An infrared obstacle sensor looks forward through the bumper of a floor robot. This part closes the opening in front of it.

- The bumper's outer face is a cone about the robot's upright axis: radius 164 mm at 22 mm above the floor, leaning in by 2.5°. Its wall is ABS, 2 mm thick.
- The opening is 62.2 × 23.2 mm with round ends, centred on the nose 49 mm above the floor.
- The sensor's face, 44 × 14 mm, stands 150.5 mm ahead of the axis at the same height. Its three eyes lie at the middle and 15 mm to each side.
- The bumper moves back 4 mm when it hits something, and the part must not touch the sensor.
- It must pass infrared, hide the sensor, take knocks from furniture legs and give hair no edge to catch on.
- 100,000 a year.

The part is hit first and has to pass infrared, so I mould it in black infrared-passing polycarbonate, which is tough.

The pane is 62 × 23 mm, 0.1 mm clear of the opening all round. It follows the bumper's cone, so its face lies flush. It is 2 mm thick, the same as the wall around it, and even in thickness in front of all three eyes.

A flange 1.25 mm thick reaches 2 mm past the pane behind the wall. A knock presses the pane inward, away from the bumper, so the flange can't hold it by shape alone. It is the weld face, and a weld leaves no screw or clip in the sensor's view.

The flange's rear lies at a radius of about 159.5 mm. With the bumper pushed in by 4 mm, about 4 mm remain to the sensor's corners. Pane and flange follow the same curve, so a plain two-part mould opens straight along the line of sight.

The model, in build123d:

```python
"""Nose window."""

from math import acos, atan2, cos, degrees, hypot, radians, sin, tan
from build123d import *

def polar(r, angle, about=(0, 0)):
    return (about[0] + r * cos(radians(angle)), about[1] + r * sin(radians(angle)))


WALL = 2
BODY_R, LEAN = 164, 2.5
SKIRT_Z = 22
WINDOW_W, WINDOW_H, WINDOW_Z = 62, 23, 49


def flank(z):
    """The body's radius at height z."""
    return BODY_R - (z - SKIRT_Z) * tan(radians(LEAN))


def outline(points, r=0):
    area = sum(a[0] * b[1] - a[1] * b[0] for a, b in zip(points, [*points[1:], points[0]]))
    with BuildSketch() as plan:
        Polygon(*(points if area > 0 else points[::-1]), align=None)
        if r:
            fillet(plan.vertices(), r)
    return plan.sketch


def belted(*circles):
    """The outline of a band laid round circles (centre, radius)."""
    outermost = [max(circles, key=lambda c: c[0][0] * cos(radians(a)) + c[0][1] * sin(radians(a)) + c[1]) for a in range(360)]
    circles = [c for k, c in enumerate(outermost) if c is not outermost[k - 1]]
    spans = list(zip(circles, circles[1:] + circles[:1]))
    ways = [degrees(atan2(b[1] - a[1], b[0] - a[0]) - acos((ra - rb) / hypot(b[0] - a[0], b[1] - a[1]))) for (a, ra), (b, rb) in spans]
    with BuildSketch() as plan:
        with BuildLine():
            for k, ((a, ra), (b, rb)) in enumerate(spans):
                CenterArc(a, ra, ways[k - 1], (ways[k] - ways[k - 1]) % 360)
                Line(polar(ra, ways[k], a), polar(rb, ways[k], b))
        make_face()
    return plan.sketch


ALONG_X = Plane.YZ  # sketch y and z, height x


def prism(sketches, z0, z1, draft=0, plane=Plane.XY):
    """Extrusions from z0, where they have the sketch's size, to z1; the draft narrows them on the way."""
    solids = []
    for sketch in sketches if isinstance(sketches, list) else [sketches]:
        for face in sketch.faces():
            with BuildPart():
                solid = extrude(face if face.normal_at().Z > 0 else -face, amount=abs(z1 - z0), taper=draft).solid()
            solids.append(plane.location * Pos(0, 0, z0) * (solid if z1 > z0 else solid.mirror(Plane.XY)))
    return solids


def spun(points, at=(0, 0), round_off=()):
    """A section of (radius, z) points revolved about the upright through 'at'; round_off: (point, radius)."""
    with BuildPart() as body:
        with BuildSketch(Plane.XZ) as section:
            add(outline(points))
            for point, r in round_off:
                fillet(section.vertices().sort_by_distance((*point, 0))[0], r)
        revolve(axis=Axis.Z)
    return Pos(*at) * body.part


def remove(solids):
    add(solids, mode=Mode.SUBTRACT)


def cone(inset, z0, z1):
    """The body's leaning flank, set in by 'inset', as a solid."""
    return spun([(0, z0), (flank(z0) - inset, z0), (flank(z1) - inset, z1), (0, z1)])


def window_plan(grow=0):
    return belted(*[((side * (WINDOW_W - WINDOW_H) / 2, WINDOW_Z), WINDOW_H / 2 + grow) for side in (-1, 1)])


def window_cut(grow=0):
    return prism(window_plan(grow), -150, -180, plane=ALONG_X)[0]


with BuildPart() as window:
    add((cone(0, 30, 70) - cone(WALL + 0.1, 30, 70)) & window_cut())
    add((cone(WALL + 0.05, 30, 70) - cone(WALL + 1.3, 30, 70)) & window_cut(2))
    remove((cone(WALL, 30, 70)) & window_cut(-1.5))

result = window.part
```
